- Purpose: gives threads inside the T-slot at the end of an aluminium beam, for M5 screws that hold either a foot or a carrying plate.
- Slot: mouth 6.2 mm wide through lips 2 mm thick; behind them it is 11 mm wide and 4.8 mm high. It is open at the beam's end until a housing closes it there.
- Screw positions, from the beam's end: 8 and 53 mm for a foot; 8 and 21.5 mm for a carrying plate. One piece should serve both uses, at either end of a beam.
- The threads must be in place without being felt for, since the slot is covered when the screws go in.
- Screws reach 6 mm in from the beam's outer face.
- Load: about 300 N pull, shared by two screws.
- 480 pieces a year.

Loose nuts would slide about under a cover, so I use one bar that butts on the housing and places its own threads. The housing stops it on one side only, and it could still slide inward along the slot. Hold the beam with that end down, so that the bar rests on the housing, until the first screw has caught. The foot's screws are centred 30.5 mm from the beam's end. A bar 61 mm long has its middle there.

From that middle the threads lie 22.5 mm each way for a foot. The carrying plate uses one of these and another at 9 mm. I repeat the 9 mm thread on the other side, so the bar cannot go in the wrong way round.

It is 10 mm wide in the 11 mm slot and bears on both lips over its length, which spreads the pull on the soft aluminium. At 4 mm thick it slides in with 0.8 mm to spare, gives an M5 screw five turns, and ends level with the screw's tip.

Steel makes so short a thread safe. Free-cutting flat bar is quick to mill, drill and tap, and blackening is enough indoors.

The model, in FreeCAD:

```python
"""Nut bar. Spreads the pull of two screws along the slot's lips; it butts on the housing, which sets its place."""

import FreeCAD as App
import Part
from FreeCAD import Vector

foot_length = 60
foot_inset = 0.5
nut_bar_width, nut_bar_thick, nut_bar_radius, nut_pitches = 10, 4, 1, (22.5, 9)
nut_bar_length = foot_length + 2 * foot_inset
nut_holes = [(side * x, 0) for x in nut_pitches for side in (-1, 1)]


def drill(shape, places, d, depth):
    """Holes that go down from each place."""
    return shape.cut([Part.makeCylinder(d / 2, depth, Vector(x, y, -depth)) for x, y in places])


bar = Part.makeBox(
    nut_bar_length,
    nut_bar_width,
    nut_bar_thick,
    Vector(-nut_bar_length / 2, -nut_bar_width / 2, -nut_bar_thick),
)
upright_edges = [e for e in bar.Edges if abs(e.CenterOfMass.z + nut_bar_thick / 2) < 1e-6]
bar = bar.makeFillet(nut_bar_radius, upright_edges)
bar = drill(bar, nut_holes, 5, nut_bar_thick)

result = bar
Part.show(result)
```
